- Job: lock a corrugated conduit in a socket against 150 N outward. Pressed in by thumb from above, levered out from the rear with a screwdriver, a few times in its life.
- Datum: conduit axis, at the window's centre; front is the conduit side.
- Conduit: crests 21.2 mm across, grooves 18.6, pitch 3.5, one groove at the datum.
- Window: 8.3 long, 26 wide, walls opening upward at 0.6°. Two seats start 3.5 below the axis at the side walls and fall inward at 25°.
- Side bridges: inner faces at ±13, undersides 4.8 below the axis. Below them are slots 5.7 long, centred 1.3 to the rear, open from ±10.2 outward.
- Room above: radius 15.7 round the axis.
- It must not go home the wrong way round.
- -25 to +80 °C, wet. 300,000 a year.

A C-shaped arch can straddle the conduit and be its own spring. It is injection moulded in PA6, drawn along the legs; small slides form the hooks and the pry notch.

Three 1 mm ribs at 3.5 mm pitch share the pull. They reach 1.15 mm into the grooves at the crown but 0.9 at the sides, which leaves 0.4 for the legs to spring inward. Their ends are bevelled and thinned to find the grooves.

Each hook reaches 0.55 mm under its bridge. A long ramp bends the leg on the way in, and a 5° slope on the catch lets a screwdriver free it. The hooks sit 1.3 mm to the rear to match the slots, so a reversed clip lands on the seats and stays visibly proud.

The back is about 3 mm thick at the crown, and a ledge over the rear notch takes the blade.

CAD program (OpenSCAD, mm):

```openscad
// Locking clip.

$fn = 192;
eps = 0.01;

DRAFT = 0.6;  // degrees
SLOPE = tan(DRAFT);
PLAY = 0.1;  // a side, between clip and body
CONDUIT_D = 21.2;
GROOVE_D = 18.6;
GROOVE_PITCH = 3.5;
BRIDGE_BOTTOM = -4.8;
WINDOW_L = 8.3;
WINDOW_W = 26;
WINDOW_FLOOR = -3.5;
SEAT_SLANT = 25;  // the clip's seats fall inward, the way its legs swing
SEAT_SLOPE = tan(SEAT_SLANT);
CLIP_D = 29.2;
CLIP_L = WINDOW_L - 2 * PLAY;
CLIP_W = WINDOW_W - 2 * PLAY;
CLIP_ROUND = 0.4;
BACK_T = 3;  // at the crown: the spring that holds the hooks out
CLIP_FLOAT = 0.05;  // between its seat and its hooks' catch
LIP_L = 1.3;  // the low front lip that bears on the window's front wall
LIP_DROP = 1.5;
NOTCH_W = 5.5;
NOTCH_L = 1;
NOTCH_DEPTH = 2.5;
LEDGE_T = 0.8;  // a screwdriver gets under the ledge
LEDGE_L = 1.5;
LEDGE_SLANT = 35;
PANEL_L = 5.2;
PANEL_ARC = 104;
PANEL_DEPTH = 0.1;
PAD_L = 2.4;  // a small recess at each end of the back
PAD_FROM = 55;  // degrees from the crown
PAD_ARC = 10;  // degrees
RIBS = 3;
RIB_T = 1;
RIB_LEAD = 0.6;  // the ribs' ends are bevelled and thinned to find the grooves
RIB_TAPER = 0.25;
RIB_TAPER_Z = -2;
CROWN_ROOM = 0.15;  // between the ribs and the floors of the grooves
SIDE_ROOM = 0.4;  // the same at the sides, for the legs to spring inward
HOOK_L = 5;
HOOK_TIP = -9.8;
HOOK_X = (CLIP_L - HOOK_L) / 2 - RIB_TAPER;  // at the rear, so that the clip fits one way round only
HOOK_T = 1.5;
HOOK_CATCH = 0.55;
HOOK_LAND = 0.8;
HOOK_LEAD = 0.8;
HOOK_SLANT = 5;  // degrees on the catch, so that a screwdriver frees it

// Extrudes a front view, drawn in y and z, along x
module along_x(length, center = true) {
    rotate([90, 0, 90]) linear_extrude(length, center = center) children();
}

// Extrudes a side view, drawn in x and z, along y
module along_y(length) {
    rotate([90, 0, 0]) linear_extrude(length, center = true) children();
}

module both_sides() {
    children();
    mirror([1, 0]) children();
}

// A shallow recess in the back, its start and arc in degrees from the crown
module recess(x, length, start, arc) {
    rotate([90, 0, 90]) rotate([0, 0, 90 + start]) rotate_extrude(angle = arc)
        translate([CLIP_D / 2 - PANEL_DEPTH, x - length / 2]) square([2 * PANEL_DEPTH, length]);
}

// The clip's curved back with the low lip in front, longer than the clip.
module clip_back() {
    step = LIP_L - CLIP_L / 2;
    r = CLIP_D / 2;
    difference() {
        union() {
            translate([step, 0, 0]) rotate([90, 0, 90]) rotate_extrude() hull() {
                square([r - CLIP_ROUND, CLIP_L]);
                translate([0, CLIP_ROUND]) square([r, CLIP_L - CLIP_ROUND]);
                translate([r - CLIP_ROUND, CLIP_ROUND]) circle(CLIP_ROUND, $fn = 48);
            }
            translate([step - 2 * LIP_L, 0, -LIP_DROP])
                along_x(2 * LIP_L + eps, center = false) circle(r);
        }
        // Shallow panel and the recesses at its ends
        recess(LIP_L / 2, PANEL_L, -PANEL_ARC / 2, PANEL_ARC);
        recess(0, PAD_L, PAD_FROM, PAD_ARC);
        recess(0, PAD_L, -PAD_FROM - PAD_ARC, PAD_ARC);
    }
}

// The notch in the clip's rear edge and the pocket under its ledge, open as far as end_x.
module pry_notch(end_x = CLIP_L) {
    x = CLIP_L / 2 - NOTCH_L;
    top = CLIP_D / 2;
    along_y(NOTCH_W) translate([0, top])
        polygon([
            [x, LEDGE_T], [x, -LEDGE_T],
            [x - LEDGE_L, -LEDGE_T - LEDGE_L * tan(LEDGE_SLANT)],
            [x - LEDGE_L, -NOTCH_DEPTH],
            [end_x, -NOTCH_DEPTH - (end_x - x + LEDGE_L) * SLOPE],
            [end_x, LEDGE_T]
        ]);
}

// The room round a diameter of the conduit: a half circle, open downward with draft.
module arch(d, crown_room) {
    r = d / 2 + SIDE_ROOM;
    foot = r + CLIP_D * SLOPE;
    polygon(concat(
        [for (a = [0 : 360 / $fn : 180]) [r * cos(a), crown_room - SIDE_ROOM + r * sin(a)]],
        [[-foot, -CLIP_D], [foot, -CLIP_D]]
    ));
}

side = CLIP_W / 2;
rib = GROOVE_D / 2 + SIDE_ROOM;
barb = WINDOW_W / 2 + HOOK_CATCH;
heel = WINDOW_FLOOR + CLIP_FLOAT - PLAY * SEAT_SLOPE;
catch = BRIDGE_BOTTOM - (barb - side) * tan(HOOK_SLANT);
toe = heel - (side - rib - RIB_LEAD) * SEAT_SLOPE;
lean = (CLIP_D - RIB_TAPER_Z) * SLOPE;
hook_lean = (toe - HOOK_TIP) * SLOPE;
end = CLIP_L / 2;
gap = (GROOVE_PITCH - RIB_T) / 2;
hook_front = HOOK_X - HOOK_L / 2;

// Legs, which the bridges back up and whose slanted feet stand on the seats
module legs() {
    along_x(2 * CLIP_L) both_sides()
        polygon([
            [rib - RIB_LEAD, eps], [rib, toe + RIB_LEAD], [rib + RIB_LEAD, toe],
            [side, heel], [side, eps]
        ]);
}

// Hooks with a narrow tip, a long lead-in and a steep catch
module hooks() {
    translate([hook_front, 0, 0]) along_x(CLIP_L, center = false) both_sides()
        polygon([
            [side - HOOK_T, eps], [side - HOOK_T - HOOK_TIP * SLOPE, HOOK_TIP],
            [side - HOOK_LEAD, HOOK_TIP], [barb, BRIDGE_BOTTOM - HOOK_LAND],
            [barb, catch], [side, BRIDGE_BOTTOM], [side, eps]
        ]);
}

// From the side: drafted faces, tapered feet and the narrower hooks
module side_view() {
    polygon([
        [-end - lean, CLIP_D], [-end, RIB_TAPER_Z], [RIB_TAPER - end, toe - eps],
        [hook_front, toe - eps], [hook_front + hook_lean, HOOK_TIP],
        [end - RIB_TAPER - hook_lean, HOOK_TIP], [end - RIB_TAPER, toe],
        [end, RIB_TAPER_Z], [end + lean, CLIP_D]
    ]);
}

// Room for the conduit's crests between the ribs
module crest_room() {
    intersection() {
        along_y(2 * CLIP_W)
            for (i = [0 : RIBS - 2])
                translate([(i - (RIBS - 2) / 2) * GROOVE_PITCH, 0])
                    polygon([
                        [lean - gap, CLIP_D], [-gap, RIB_TAPER_Z], [-gap - RIB_TAPER, toe - eps],
                        [gap + RIB_TAPER, toe - eps], [gap, RIB_TAPER_Z], [gap - lean, CLIP_D]
                    ]);
        along_x(2 * CLIP_L) arch(CONDUIT_D, (CLIP_D - CONDUIT_D) / 2 - BACK_T);
    }
}

difference() {
    intersection() {
        union() {
            difference() {
                union() {
                    intersection() {
                        clip_back();
                        translate([-CLIP_L, -side, 0]) cube([2 * CLIP_L, CLIP_W, CLIP_D]);
                    }
                    legs();
                }
                along_x(2 * CLIP_L + 2 * eps) arch(GROOVE_D, CROWN_ROOM);
            }
            hooks();
        }
        along_y(2 * CLIP_W) side_view();
    }
    crest_room();
    pry_notch();
}
```
